Two clamps hold a steel water pipe on a turning hose reel. The lower half of each is welded to the reel; design the removable upper half. The datum is the pipe's axis.

- Pipe: 33.7 mm outside diameter, lying level.
- Lower half: 68 mm across the pipe and 15 along it, its top face 0.5 below the axis, with an upright M6 thread 25 mm to each side.
- The hose tugs the pipe sideways, with up to 1,000 N at the worse clamp.
- The pipe must lift out when the upper half is off, and must not creep when it is on.
- Always wet; spanner access from above.
- 40 needed each year.

To grip, the two halves must never meet. The lower one stops 0.5 mm short of the pipe's axis, and I stop this one 0.5 short as well. That leaves a 1 mm gap, and all the screws' pull goes into the pipe.

The block matches the lower half at 68 × 15 mm and reaches 24 mm above the axis. This leaves 7 mm of metal over the pipe. Two 6.6 mm holes at 25 mm take the M6 screws, with nearly 5 mm of wall between each hole and the pipe's seat. Two tightened M6 clamp with many times the 1,000 N side load.

I cut the profile by laser from 15 mm 6061-T6 plate, with the pipe's seat included, then drill the holes across it. Tumbling takes off the sharp edges, as hands reach in here when the pipe comes out.

The part in FreeCAD (millimetres):

```python
"""Pipe cap, drawn upside down: the pipe's axis runs along Z, and the cap's top faces -Y."""

import FreeCAD as App
import Part
from FreeCAD import Vector

CLEAR = {3: 3.4, 4: 4.5, 5: 5.5, 6: 6.6, 8: 9, 10: 11, 12: 13.5}
PIPE_D = 33.7
SADDLE_W = 68
SADDLE_T = 15
SADDLE_SCREW_Y = 25
CAP_H = 24
CLAMP_GAP = 1

CLAMP_SCREWS = [Vector(side * SADDLE_SCREW_Y, -CLAMP_GAP / 2, 0) for side in (-1, 1)]
height = CAP_H


def hole(origin):
    return Part.makeCylinder(CLEAR[6] / 2, 2 * height, origin + Vector(0, height, 0), Vector(0, -1, 0))


part = Part.makeBox(SADDLE_W, height - CLAMP_GAP / 2, SADDLE_T, Vector(-SADDLE_W / 2, -height, -SADDLE_T / 2))
pipe = Part.makeCylinder(PIPE_D / 2, 2 * SADDLE_T, Vector(0, 0, -SADDLE_T))
part = part.cut(pipe)
for screw in CLAMP_SCREWS:
    part = part.cut(hole(screw))

result = part
Part.show(result)
```
